- Function: last gear of a robot vacuum's roller drive. It turns the roller, which a user plugs in and pulls out along the axis.
- Datum: the gear's axis; z outboard from the gearcase's mounting face.
- Ball bearing 10 x 15 x 4 at z = -2.4 to 1.6; it alone carries the gear.
- Driving pinion: PA6, 14 teeth, module 0.6, shift +0.3, at z = 1.9 to 6.2, centre distance 13.8. A larger gear on the same pin overlaps from z = 6.2 up.
- Roller: ABS end with a 6 mm square, whose tip floats between z = -0.1 and 1.1. A collar behind the square must meet the gear no further out than z = -3.2.
- 1,050 rpm; 0.055 N m running, 0.24 N m at a jam.
- Hair and fine dust on the roller's side.
- Quantity: 200,000 a year.

The pinion and the centre distance call for 32 teeth at module 0.6, shifted by -0.3. The pinion is PA6, so acetal is the quieter and longer-wearing partner. Moulding forms teeth, hub and socket in one shot and on one axis.

The hub is 10.06 mm across, a 0.06 mm press in the bearing, and a shoulder at z = 1.6 sets its depth. It ends at z = -3.2 with a taper that leads it in; the roller's collar stops against this end.

The socket is a 6.2 mm square that narrows slightly inward. At least 3.1 mm of the roller's square stays engaged. A jam then presses its faces with about 240 x 3 / (3.1 x 36) = 6.5 MPa.

The teeth fill z = 2 to 6, which stays 0.2 mm under the overlapping gear. The socket runs on to z = 4.4 and a ring is cored out of the web, since a solid middle would shrink and pull the teeth out of round.

CAD program (CadQuery, mm):

```python
"""Roller drive gear. Its hub is pressed into the ball bearing, and its square socket takes the roller."""

import math
import cadquery as cq

DRAFT = 0.6  # degrees, on the socket's walls; teeth and hub have none
PLAY = 0.2  # between moulded pieces that move
SHIFT, BACKLASH = 0.3, 0.07  # profile shift of the pinions; thinning of each tooth, in modules
ROLLER_STAGES, ROLLER_MESH = [(0.8, 13, 46), (0.6, 14, 32)], (143, 122)
ROLLER_BEARING, BEARING_Z, BEARING_GRIP = (10, 15, 4), -2.4, 0.06  # 6700-2RS: bore, outside, width
DRIVE_SQUARE = 6


def slope(angle):
    return math.tan(math.radians(angle))


def polar(r, angle):
    return r * math.cos(math.radians(angle)), r * math.sin(math.radians(angle))


def turned(*profile):
    """A profile of (radius, z) corners, revolved about an upright axis."""
    return cq.Workplane("XZ").polyline(profile).close().revolve(360, (0, 0), (0, 1))


def teeth(module, count, shift, phase=0):
    """The outline of a 20 degree involute gear, with a tooth at the angle phase."""
    pitch = module * count / 2
    base, tip, root = pitch * math.cos(math.radians(20)), pitch + module * (0.95 + shift), pitch - module * (1.25 - shift)
    involute = lambda a: math.tan(a) - a
    half = lambda r: math.degrees((math.pi / 2 + 2 * shift * slope(20) - BACKLASH) / count + involute(math.radians(20)) - involute(math.acos(min(base / r, 1))))
    flank = (root, (pitch + root) / 2 + 0.45 * module, tip)
    sketch = cq.Workplane("XY")
    for k in range(count):
        middle = phase + 360 * k / count
        up, down = [polar(r, middle - half(r)) for r in flank], [polar(r, middle + half(r)) for r in flank[::-1]]
        sketch = sketch.lineTo(*up[0]) if k else sketch.moveTo(*up[0])
        sketch = sketch.threePointArc(up[1], up[2]).lineTo(*down[0]).threePointArc(down[1], down[2])
    return sketch.close()


def gear_wheel(stage, toward=180):
    """The larger gear of a stage, with a gap toward its pinion."""
    return teeth(stage[0], stage[2], -SHIFT, toward + 180 / stage[2])


def web_recess(hub, stage, z0, z1):
    """Cores a gear out between its hub and its rim."""
    rim = stage[0] * (stage[2] / 2 - 3.2)
    return turned((hub, z0), (rim, z0), (rim - 0.2, z1), (hub + 0.2, z1))


BEARING_LIP = BEARING_Z - 1


def drive_square(grow):
    side = DRIVE_SQUARE + 2 * grow
    return cq.Sketch().rect(side, side).vertices().fillet(0.5 + grow)


r, shoulder = (ROLLER_BEARING[0] + BEARING_GRIP) / 2, BEARING_Z + ROLLER_BEARING[2]
hub = turned((0, 2), (r + 0.6, 2), (r + 0.6, shoulder), (r, shoulder), (r, BEARING_Z), (r - 0.3, BEARING_LIP + 0.2), (0, BEARING_LIP + 0.2))
socket = (
    cq.Workplane("XY", origin=(0, 0, BEARING_LIP))
    .placeSketch(drive_square(PLAY / 2))
    .extrude(4.4 - BEARING_LIP, taper=DRAFT)
)
gear = (
    gear_wheel(ROLLER_STAGES[1], ROLLER_MESH[1])
    .extrude(4)
    .translate((0, 0, 2))
    .union(hub)
    .cut(socket)
    .cut(web_recess(5.2, ROLLER_STAGES[1], 6, 4.1))
)

result = gear
```
